- Closes a toy gearbox from below and mounts it on six different models.
- Datum: the output shaft's axis, x along it, z = 0 at the joint with the upper half.
- Shaft: 1.2 mm, leaving the housing at x −17 and 19. Its gear is 10.5 mm across, 1.5 mm wide, at x −8.7.
- Upper half: four 1.6 mm sockets, 3 mm deep, with flats 0.03 mm tight on a peg, at (−8.5, ±7.7) and (2.5, ±8.1).
- Two springs, 4 × 8 mm, lie squeezed between end walls in the upper half, just above the joint at y ±6.2, x 7.5 to 15.5. A wire must reach each from below.
- Mounts: 2.5 mm pegs, 3.5 mm long, from below, at x 3.5 on the centreline (shoulder at z −7.4; one such peg carries a point 2.8 mm longer) and at x 0, y ±18.5 (shoulder at z −5.5); also sleeves 11.9 mm wide and 2.75 mm high, 11.5 mm deep, with an 8.4 mm gap in their floor.
- Load: 0.2 mN m; 26 N push on each peg; 55 N, once, to press the halves together.
- 200,000 a year.

The pegs and sleeves decide the shape. Two flat wings, 12 mm wide and 2.8 mm thick, span 46 mm and press into the sleeves. Each has a boss with a socket, slim enough to pass through the gap in the sleeve's floor. Hollowed from below to a 1.1 mm skin with cross ribs, the wings stay stiff. The ribs are 0.6 mm thick, because ribs as thick as the skin would leave faint sink marks on top. The bosses keep walls of about 1 mm to grip the pegs, so a faint ring may still show above each.

Between them hangs a shallow belly, 7.4 mm deep, which clears the gear by about 0.5 mm. Its own socket opens through a flat boss underneath. Half-round seats give the shaft 0.1 mm of play.

Four 1.6 mm pegs, 2.4 mm long, join the halves, so no screw is needed. They stand on posts 3.6 mm thick. Solid posts in a 1.1 mm wall would leave deeper sink marks on the belly than thick ribs would on the wings, so each post is cored from below with a 1.5 mm hole that ends 1.1 mm under the joint; that leaves about 1 mm of wall round it, so on the belly too a faint ring may still show round each hole. Floors close the housing under the outer and rear part of the springs, and a cross slot in each lets a wire through. The front and inner part lies open to the belly; there only the squeeze in the upper half holds the springs. Everything faces up or down, which suits a two-part mould for ABS.

CAD program (CadQuery, mm):

```python
"""Lower housing: the belly with its socket, and the two stub wings that mount the gearbox on three of the six models."""

from math import cos, hypot, radians, sin, sqrt, tan
import cadquery as cq

WALL = 1.1
DRAFT = 1.0
GRIP = 0.1  # shapes the lead-in at a socket's mouth
PLUG_GRIP = 0.05  # how tight flats and ribs are on a peg: 17 to 26 N by hand, and nothing yields; the core pins are fitted at tool trial
SLIP = 0.08  # the play of a bore where it only guides
LEAD = 0.3  # lead-in chamfer
PEG = 2.5  # the models' pegs, which enter from below
PEG_LENGTH = 3.5
PEG_BOSS = 4.6
DOWEL = 1.6  # the pegs that join the two halves
DOWEL_LENGTH = 2.4
DOWEL_BOSS = 3.6
DOWEL_CORE = 1.5  # the hole up each post from below; a solid post would leave a sink mark on the belly
SEAT_PLAY = 0.1  # of the shaft in the housing
SHAFT_D = 1.2
SPRING_LENGTH = 8.0
WIRE_SLOT = 1.5
EGG = [(-17, 5.4, 5.6, 4.6), (-13, 8.6, 9.8, 6.2), (-9, 10.0, 11.7, 7.0), (-5, 10.6, 12.4, 7.4),  # x, half width, crown, belly
       (-1, 10.7, 12.5, 7.4), (3, 10.4, 12.2, 7.2), (7, 9.5, 11.3, 6.6), (11, 7.9, 9.3, 5.6),
       (15, 5.7, 6.6, 4.4), (19, 3.2, 3.4, 3.0)]
NOSE, TAIL = EGG[0][0], EGG[-1][0]
BELLY = 7.4
BELLY_SOCKET_X = 3.5
BELLY_WINDOW = (-6.5, -2.0), (-2.2, 2.2)
HOUSING_DOWELS = [(x, side * y) for x, y in ((-8.5, 7.7), (2.5, 8.1)) for side in (1, -1)]
EAR_X = 7.5
EAR_Y = 6.2
EAR_R = 3.15
EAR_SLOT_X = EAR_X + SPRING_LENGTH / 2
WING_WIDTH, WING_THICK, WING_TIP = 12.0, 2.8, 23.0
WING_BOSS_Y, WING_BOSS_DROP = 18.5, 5.5
WING_RIBS_Y = (12.1, 14.4)
WING_RIB = 0.6  # thinner than the skin, so that no sink marks show over the ribs


def slab(x, y, z, draft=0.0, radius=0.0):
    """A block between the limits x and y, drawn from z[0] to z[1] and narrowing by the draft."""
    outlines = []
    for level, inset in ((z[0], 0.0), (z[1], abs(z[1] - z[0]) * tan(radians(draft)))):
        plan = cq.Workplane("XY", origin=((x[0] + x[1]) / 2, (y[0] + y[1]) / 2, level))
        outline = plan.rect(abs(x[1] - x[0]) - 2 * inset, abs(y[1] - y[0]) - 2 * inset).val()
        if radius:
            outline = outline.fillet2D(radius - inset, outline.Vertices())
        outlines.append(outline)
    return cq.Workplane(obj=cq.Solid.makeLoft(outlines, True))


def turned(profile, at=(0, 0)):
    """A round feature on an upright axis, from its (radius, z) corners."""
    return (
        cq.Workplane("XZ")
        .polyline([(0, profile[0][1]), *profile, (0, profile[-1][1])])
        .close()
        .revolve(360, (0, 0, 0), (0, 1, 0))
        .translate((*at, 0))
    )


def boss(d, z, at=(0, 0), draft=DRAFT):
    """Diameter d at its free end z[1], wider at its root z[0]."""
    return turned([(d / 2 + abs(z[1] - z[0]) * tan(radians(draft)), z[0]), (d / 2, z[1])], at)


def peg(d, z, at=(0, 0), lead=LEAD):
    """A plain peg from z[0], with a lead-in at z[1]."""
    back = lead if z[0] > z[1] else -lead
    return turned([(d / 2, z[0]), (d / 2, z[1] + back), (d / 2 - lead, z[1])], at)


def socket(d, z, at=(0, 0), lead=LEAD, grip=PLUG_GRIP, guided=0.0):
    """A hole for a peg of diameter d, with a round lead-in at its mouth z[0]. Of its six flats only every other one grips, so the wall
    between them can bend; over the length guided from the mouth, none does."""
    down = 1 if z[1] > z[0] else -1
    mouth = cq.Workplane("XY", origin=(0, 0, z[0]))
    loose = (d + SLIP) / cos(radians(30))
    tight = (d - grip) / cos(radians(60))
    flats = mouth.polygon(3, tight).extrude(z[1] - z[0]).rotate((0, 0, 0), (0, 0, 1), 90)
    hole = (
        cq.Workplane("XY", origin=(0, 0, z[0]))
        .polygon(6, loose)
        .extrude(z[1] - z[0])
        .intersect(flats)
        .union(cq.Workplane("XY", origin=(0, 0, z[0])).polygon(6, loose).extrude(down * (guided or GRIP)))
        .union(turned([(d / 2 + lead, z[0]), (d / 2 - GRIP, z[0] + down * (lead + GRIP))]))
    )
    return hole.translate((*at, 0))


def both(half):
    return -half, half


def around(middle, size):
    return middle - size / 2, middle + size / 2


def sided(limits, side):
    return side * limits[0], side * limits[1]


def egg(side, inset=0.0):
    """The housing's body above (1) or below (-1) the seam, less an even inset."""
    sunk, sections = 0.8, []  # each ellipse's centre lies past the seam, which gives the draft
    turns = [radians(-12 + 17 * step) for step in range(13)]
    for k, row in enumerate(EGG):
        before, after = EGG[max(k - 1, 0)], EGG[min(k + 1, len(EGG) - 1)]
        half, high = (row[i] - inset * hypot(1, (after[i] - before[i]) / (after[0] - before[0])) for i in (1, 2 if side > 0 else 3))
        tall = high + sunk
        wide = half / sqrt(1 - (sunk / tall) ** 2)
        points = [cq.Vector(row[0], wide * cos(t), side * (tall * sin(t) - sunk)) for t in turns]
        line = cq.Edge.makeSpline(points, parameters=turns)
        sections.append(cq.Wire.assembleEdges([line, cq.Edge.makeLine(points[-1], points[0])]))
    body = cq.Workplane(obj=cq.Solid.makeLoft(sections))
    return body.intersect(slab((NOSE + inset + 0.02, TAIL - inset - 0.02), both(20), (0, side * 20), DRAFT))


def ear_slots(z):
    """The cross slots through which a lead is pushed into its spring."""
    return [slab(around(EAR_SLOT_X, WIRE_SLOT), sided((EAR_Y - 1.3, 12), side), z, -DRAFT) for side in (1, -1)]


def shaft_seats():
    return cq.Workplane("YZ", origin=(NOSE - 1, 0, 0)).circle((SHAFT_D + SEAT_PLAY) / 2).extrude(TAIL - NOSE + 2)


ribs = (
    cq.Workplane("XY", origin=(0, 0, -WING_THICK))
    .pushPoints([(0, side * y) for y in WING_RIBS_Y for side in (1, -1)])
    .rect(WING_WIDTH, WING_RIB)
    .extrude(WING_THICK - WALL)
)
pocket = (
    cq.Workplane("XY", origin=(0, 0, -WING_THICK))
    .slot2D(2 * (WING_TIP - WALL), WING_WIDTH - 2 * WALL, 90)
    .extrude(WING_THICK - WALL)
    .cut(ribs)
)
wings = (
    cq.Workplane("XY")
    .slot2D(2 * WING_TIP, WING_WIDTH, 90)
    .extrude(-WING_THICK)
    .edges(">Z")
    .fillet(0.6)
    .cut(pocket)
)
for side in (1, -1):
    wings = wings.union(boss(PEG_BOSS, (-WALL, -WING_BOSS_DROP), (0, side * WING_BOSS_Y)))
    wings = wings.cut(socket(PEG, (-WING_BOSS_DROP, -WING_BOSS_DROP + PEG_LENGTH + 0.5), (0, side * WING_BOSS_Y)))

inner = boss(PEG_BOSS, (-BELLY, -2.4), (BELLY_SOCKET_X, 0))
for at in HOUSING_DOWELS:
    inner = inner.union(boss(DOWEL_BOSS, (-BELLY, 0), at))
inner = inner.intersect(egg(-1, WALL / 2))

housing = egg(-1).union(wings)
for side in (1, -1):
    housing = housing.union(
        slab((EAR_X - WALL - 0.1, EAR_X + SPRING_LENGTH + WALL + 0.1), sided((2.0, EAR_Y + EAR_R), side), (0, -1.4), DRAFT, 1.4)
    )
housing = (
    housing.union(boss(PEG_BOSS + 0.8, (-BELLY + 1.0, -BELLY), (BELLY_SOCKET_X, 0)))
    .cut(egg(-1, WALL))
    .union(inner)
)
for at in HOUSING_DOWELS:
    housing = housing.union(peg(DOWEL, (0, DOWEL_LENGTH), at, 0.2))
    housing = housing.cut(boss(DOWEL_CORE, (-BELLY, -WALL), at))
for tool in (socket(PEG, (-BELLY, -2.0), (BELLY_SOCKET_X, 0)), slab(*BELLY_WINDOW, (-4, -9), -DRAFT), *ear_slots((0, -9)), shaft_seats()):
    housing = housing.cut(tool)

result = housing
```
